Please design the bearing ring that carries a prosthesis wearer's weight where a steel cone rests in a titanium connector.

Take the floor of the connector's seat as datum. The seat is a 23.5 mm bore, 9.3 mm deep; above it the bore widens to 27.2 mm. The cone is PTFE-coated and tapers 7:24 on the diameter. It measures 21.15 mm at height 9.3, and its lower end stands 0.7 mm above the floor; the lowest 0.5 mm of the cone is chamfered and doesn't touch the ring.

The weight is 1,226 N. Bending of the leg in a fall adds up to 19 kN sideways. The cone sits still in walking and turns in the ring only when an overload release slips. The ring must stay in the connector when the cone is lifted out each night. Sweat and water get in. Yearly need: 250.

Phosphor bronze suits this seat: it doesn't rust, and a coated steel cone can slip on it, where bare titanium would gall once the coating wears.

The side load governs. Over 7.8 mm of contact at a mean diameter of 19.9 it makes 19,000 / 155 = 123 MPa, which the bronze bears. The weight alone makes about 17.

The ring fills the seat's whole 9.3 mm. Its inside follows the cone, so the wall falls from 2.5 mm near the floor to about 1.2 near the top. The outside is 23.54, a 0.04 mm press fit, with a tapered lead-in at the lower end. The mouth opens by a small chamfer that guides the cone in.

Outside and inside are turned in one chucking, because any runout between them would tilt the leg.

The part in build123d (millimetres):

```python
"""Lower liner."""

from build123d import *

SLEEVE_Z = 596.5
EDGE = 0.5
BUSH_TAPER = 7 / 24
SPIGOT_D = 21.3
SPIGOT_L = 9.1


def on_spigot(z):
    return SPIGOT_D - (SLEEVE_Z + SPIGOT_L - z) * BUSH_TAPER


LINER_D, LINER_PRESS, LINER_Z, LINER_L = 23.5, 0.04, 595.8, 9.3
LINER_OUTSIDE = [(LINER_D - 0.6, 0), (LINER_D + LINER_PRESS, EDGE), (LINER_D + LINER_PRESS, LINER_L)]
LINER_INSIDE = [(on_spigot(LINER_Z), 0), (on_spigot(LINER_Z + LINER_L - 0.3), LINER_L - 0.3), (on_spigot(LINER_Z + LINER_L) + EDGE, LINER_L)]


def half_section(rows):
    """A turned outline, closed along its axis."""
    points = [(row[0] / 2, row[1]) for row in rows]
    with BuildSketch(Plane.XZ) as section:
        with BuildLine():
            Polyline(points[-1], (0, points[-1][1]), (0, points[0][1]), points[0])
            for a, b, row in zip(points, points[1:], rows[1:]):
                RadiusArc(a, b, -row[2]) if len(row) > 2 else Line(a, b)
        make_face()
    return section.sketch


with BuildPart() as liner:
    revolve(half_section(LINER_OUTSIDE), Axis.Z)
    revolve(half_section(LINER_INSIDE), Axis.Z, mode=Mode.SUBTRACT)

result = liner.part
```
